This cover closes one liquid chamber of a diaphragm pump and leads liquid in from below and out above. Take the centre of its clamping face as datum, x outward, z up. Eight M8 bolts on a 176 mm circle, the first 22.5° up from the y axis, hold it and a diaphragm to the pump body. Manifolds meet it at z = ±106, centred on x = 26, each with two M8 bolts at y = ±31.5. The lower joint must house a check valve: a seat 35 mm across and 6 mm thick, its 2.65 mm O-ring, and a 25.4 mm ball that lifts 6 mm. The upper joint carries another seat on a flat face. A moving plate, 100 mm across, brings its rim out to x = 27 and a bolt head to x = 31. The liquid is diesel, oil or detergent at 8.3 bar with 2.5 mm grit. Each pump has one at either end, 6,000 a year.

A dome suits both the pressure and the moving plate. Its inside radius of 86.5 mm clears the plate's rim by 1.3 mm, so little liquid stays behind at each stroke, which helps priming. With a 4.5 mm wall the plain dome sees 0.83 × 88.75/(2 × 4.5) = 8 MPa.

It is gravity die cast in A356. A slide draws each passage, so these taper by 1°, and the outside is milled only on the three joint faces. The casting is symmetrical enough side to side that the same cap, turned half round, fits the other end.

Cast ribs guide the inlet ball, and one pair bridges over it to stop it at 6 mm. The seat's pocket opens in a 30° cone that leads the seat in and wedges the O-ring against seat and manifold. The lugs are 13 mm thick for the M8 threads. A 3 mm round at the mouth lets the diaphragm roll without meeting an edge. The dome is already 75.6 mm in radius at the clamping face, and would cut off a round drawn to a 74 mm bore 0.5 mm in, at a blunt ridge of 27°. So the corner between face and dome is itself rounded, which starts the curve at a radius of 77.4 mm.

The model, in CadQuery:

```python
"""Fluid cap."""

from math import cos, radians, sin, tan
import cadquery as cq

JOINT_Z = 106  # the cap's axis to each manifold joint
RISER_X = 93  # the pump's middle to the manifold joints' centres
BODY_X = 65  # the pump's middle to the body's clamping faces
DIAPHRAGM_SET = 2
CAP_X = BODY_X + DIAPHRAGM_SET
RIM_R, BOLT_R, BOLTS = 99, 88, 8
DRAFT = 2
SLOPE = tan(radians(DRAFT))
M8 = (8, 1.25)
M8_CLEAR = 9
CAP_RIM, CAP_FLOOR, CAP_WALL, CAP_SEAT = 14, 6, 4.5, 15
DOME_R, DOME_TOP = 91, 49
MOUTH_LIP_R = 3  # the round lip that the diaphragm rolls over
CHECK_X = RISER_X - CAP_X
RISER_R, RISER_TOP, HOUSE_Z = 14, 45, -72
PASSAGE_W, OUTLET_PASSAGE, INLET_PASSAGE, PASSAGE_END = 20, 29, 26, 24
LUG_Y, LUG_R, CAP_LUG_T, CAP_WEB_T = 31.5, 10, 13, 5
CAP_BOSS_R, RIB_T = 10, 4
CAP_RIBS = [(82, 2 * BOLTS, 0, (30, RIB_T)),  # middle radius, count, first angle, size: dome to rim
            (92, BOLTS, 180 / BOLTS, (9, 18)),  # bolt bosses to rim
            (81, 2, -90, (12, 66))]  # upper and lower bosses to riser
TUBE_R = 22
FLANGE_R = 22.5
BALL_R, BALL_LIFT, CAGE_R = 12.7, 6, 16
CAGE_ROOF = [(CAGE_R - 0.3, 24.5), (9, 34)]  # 4 clear of the lifted ball
SEAT_D = 35
SEAT_T = 6
SEAT_MOUTH = 24
SEAT_ANGLE = 40
GLAND_D, GLAND_ANGLE = 40.5, 30  # this cone leads the seat in, and wedges its O-ring against both seat and flange
GLAND_T = (GLAND_D - SEAT_D) / 2 / tan(radians(GLAND_ANGLE))
BALL_Z = SEAT_T + BALL_R / sin(radians(SEAT_ANGLE)) - SEAT_MOUTH / 2 / tan(radians(SEAT_ANGLE))
SIDES = (1, -1)
RIM_BOLTS = [(BOLT_R * cos(a), BOLT_R * sin(a)) for a in (radians((k + 0.5) * 360 / BOLTS) for k in range(BOLTS))]


def outline(points, radius=0, corners=()):
    """A closed outline, the listed corners rounded."""
    sketch = cq.Sketch().polygon([*points, points[0]])
    for k in corners:
        sketch = sketch.vertices(cq.selectors.NearestToPointSelector((*points[k], 0))).fillet(radius).reset()
    return sketch


def turned(points, axis=(0, 1, 0), radius=0, corners=()):
    """A solid of revolution from (r, z) points about z, or from (x, r) points about x."""
    return cq.Workplane("XZ").placeSketch(outline(points, radius, corners)).revolve(360, (0, 0, 0), axis)


def above(plane):
    """All the room on the upper side of a workplane."""
    return plane.rect(500, 500).extrude(250)


def nose(plane, centre, radius, root):
    """A round nose at x = centre, whose drafted flanks run back to x = root."""
    x, y = centre + radius * sin(radians(DRAFT)), radius * cos(radians(DRAFT))
    foot = y + (x - root) * SLOPE
    return (plane.moveTo(x, y).lineTo(root, foot).lineTo(root, -foot).lineTo(x, -y)
            .threePointArc((centre + radius, 0), (x, y)).close())


def ball_path():
    """The room that the cage ribs leave a ball, from the joint face up to its full lift."""
    top = BALL_Z + BALL_LIFT
    room = BALL_R + 0.3
    return (cq.Workplane("XZ")
            .moveTo(0, top + BALL_R).lineTo(0, 0).lineTo(BALL_R + 1, 0).lineTo(room, top - 0.3)
            .threePointArc((room * cos(radians(45)), top - 0.3 + room * sin(radians(45))), (0, top + BALL_R))
            .close()
            .revolve(360, (0, 0, 0), (0, 1, 0))
            .rotate((0, 0, 0), (0, 0, 1), 45))


def seat_pocket():
    """The seat's bore and its conical gland, up from a joint face."""
    return turned([(0, 0), (GLAND_D / 2, 0), (SEAT_D / 2, GLAND_T), (SEAT_D / 2, SEAT_T), (0, SEAT_T)])


def diamond(plane):
    """The two-bolt flange: tangents from the tube to both lugs."""
    lean = (FLANGE_R - LUG_R) / LUG_Y
    across = (1 - lean ** 2) ** 0.5
    tube, lug = (FLANGE_R * across, FLANGE_R * lean), (LUG_R * across, LUG_Y + LUG_R * lean)
    return (plane.moveTo(tube[0], -tube[1])
            .threePointArc((FLANGE_R, 0), tube)
            .lineTo(*lug)
            .threePointArc((0, LUG_Y + LUG_R), (-lug[0], lug[1]))
            .lineTo(-tube[0], tube[1])
            .threePointArc((-FLANGE_R, 0), (-tube[0], -tube[1]))
            .lineTo(-lug[0], -lug[1])
            .threePointArc((0, -LUG_Y - LUG_R), (lug[0], -lug[1]))
            .close())


def cap_flange(stock):
    """The cap's upper manifold flange: collar, two lugs, webs, and a wall down to the rim."""
    half, tip = LUG_Y + LUG_R + 0.5, CHECK_X + LUG_R
    joint = cq.Workplane("XY", origin=(0, 0, JOINT_Z + stock))
    web_room, lug_room = [
        above(cq.Workplane(cq.Plane((CHECK_X, 0, JOINT_Z - thick), (1, 0, SLOPE), (-SLOPE, 0, 1))))
        for thick in (CAP_WEB_T, CAP_LUG_T)]
    webs = diamond(cq.Workplane("XY", origin=(CHECK_X, 0, JOINT_Z + stock))).extrude(-CAP_WEB_T - 3)
    plate = outline([(CAP_RIM, half), (CAP_RIM, -half), (tip, 0.6 - half), (tip, half - 0.6)], 7, (2, 3))
    collar = joint.moveTo(CHECK_X, 0).circle(FLANGE_R).extrude(-CAP_LUG_T - 3)
    lugs = joint.placeSketch(plate).extrude(-CAP_LUG_T - 3).union(collar)
    flange = webs.intersect(web_room).union(lugs.intersect(lug_room))
    recess = cq.Workplane("YZ").circle(RIM_R - 2).extrude(2 * CAP_RIM, both=True).cut(lug_room)
    return (joint.moveTo(CAP_RIM, half).threePointArc((1.5, 0), (CAP_RIM, -half)).close()
            .extrude(-20)
            .cut(recess)
            .union(flange))


def cap_outside(stock=0):
    """The fluid cap, still solid; stock lies on its three joint faces."""
    house = (nose(cq.Workplane("XY", origin=(0, 0, HOUSE_Z)), CHECK_X, TUBE_R, CAP_FLOOR - 0.3)
             .extrude(CAP_WEB_T + 3 - JOINT_Z - HOUSE_Z)
             .edges(">Z and (not <X)").fillet(11))
    riser = (nose(cq.Workplane("XY", origin=(0, 0, JOINT_Z - CAP_LUG_T + 2)), RISER_TOP - RISER_R, RISER_R, -5)
             .extrude(-2 * (JOINT_Z - CAP_LUG_T + 1)))
    rim = turned([(-stock, 0), (-stock, RIM_R - (CAP_RIM + stock) * SLOPE), (CAP_RIM, RIM_R), (CAP_RIM, RIM_R - 3.5),
                  (CAP_FLOOR, RIM_R - 4), (CAP_FLOOR, 0)], (1, 0, 0), 1.5, (3, 4))
    cap = (cq.Workplane("XY").sphere(DOME_R)
           .rotate((0, 0, 0), (0, 0, 1), 180)
           .translate((DOME_TOP - DOME_R, 0, 0))
           .union(riser)
           .faces("%SPHERE").edges()
           .filter(lambda e: e.geomType() == "BSPLINE" or abs(abs(e.Center().y) - RISER_R) < 2)
           .fillet(2)
           .intersect(above(cq.Workplane("YZ", origin=(2, 0, 0))))
           .union(house)
           .union(rim))
    cap = cap.union(cq.Workplane("YZ", origin=(CAP_FLOOR, 0, 0))
                    .pushPoints(RIM_BOLTS).circle(CAP_BOSS_R)
                    .extrude(CAP_SEAT - CAP_FLOOR, taper=2 * DRAFT))
    for middle, count, start, size in CAP_RIBS:
        cap = cap.union(cq.Workplane("YZ", origin=(CAP_FLOOR, 0, 0))
                        .polarArray(middle, start, 360, count).rect(*size)
                        .extrude(CAP_RIM - CAP_FLOOR - 0.5, taper=2 * DRAFT))
    arrow = (cq.Workplane("YZ", origin=(RISER_TOP - 2, 0, 0))  # flow arrow
             .polyline([(2, 49), (2, 62), (4.5, 62), (0, 72), (-4.5, 62), (-2, 62), (-2, 49)]).close()
             .extrude(3))
    flange = cap_flange(stock)
    return cap.union(arrow).union(flange).union(flange.mirror("XY"))


def passage(length):
    """The riser's tapered bore, from the upper flange into the dome."""
    return (cq.Workplane("XY", origin=(CHECK_X, 0, JOINT_Z + 2))
            .slot2D(length, PASSAGE_W)
            .extrude(PASSAGE_END - JOINT_Z - 2, taper=1))


def cap_rooms():
    """The dome's inside, the outlet passage, and the inlet passage with its ball cage, two of whose ribs bridge over the ball."""
    dome = (cq.Workplane("XY").sphere(DOME_R - CAP_WALL)
            .rotate((0, 0, 0), (0, 0, 1), 180)
            .translate((DOME_TOP - DOME_R, 0, 0))
            .intersect(above(cq.Workplane("YZ", origin=(-2, 0, 0)))))
    check = (CHECK_X, 0, -JOINT_Z)
    rib = [(-1.5, SEAT_T), (1.5, SEAT_T), (3, JOINT_Z), (-3, JOINT_Z)]
    cage = turned([(0, -2), (CAGE_R + 0.4, -2), *CAGE_ROOF, (0, CAGE_ROOF[1][1])], radius=4, corners=(2,))
    inlet = (cage.rotate((0, 0, 0), (0, 0, 1), 45).translate(check)
             .cut(cq.Workplane("XZ", origin=check).polyline(rib).close().extrude(TUBE_R, both=True))
             .union(passage(INLET_PASSAGE).mirror("XY"))
             .cut(cq.Workplane("YZ", origin=check).polyline(rib).close().extrude(TUBE_R, both=True))
             .union(ball_path().translate(check)))
    return dome, passage(OUTLET_PASSAGE), inlet


cap = cap_outside()
for room in cap_rooms():
    cap = cap.cut(room)
cap = cap.faces("<X").edges(cq.selectors.RadiusNthSelector(0)).fillet(MOUTH_LIP_R)  # the corner between clamping face and dome
cap = cap.cut(seat_pocket().translate((CHECK_X, 0, -JOINT_Z)))
cap = cap.cut(cq.Workplane("YZ").pushPoints(RIM_BOLTS).circle(M8_CLEAR / 2).extrude(CAP_SEAT + 1))
for t in SIDES:
    cap = cap.cut(cq.Workplane("XY", origin=(0, 0, t * JOINT_Z))
                  .pushPoints([(CHECK_X, s * LUG_Y) for s in SIDES]).circle(M8[0] / 2)
                  .extrude(-t * (CAP_LUG_T + 1)))

result = cap
```
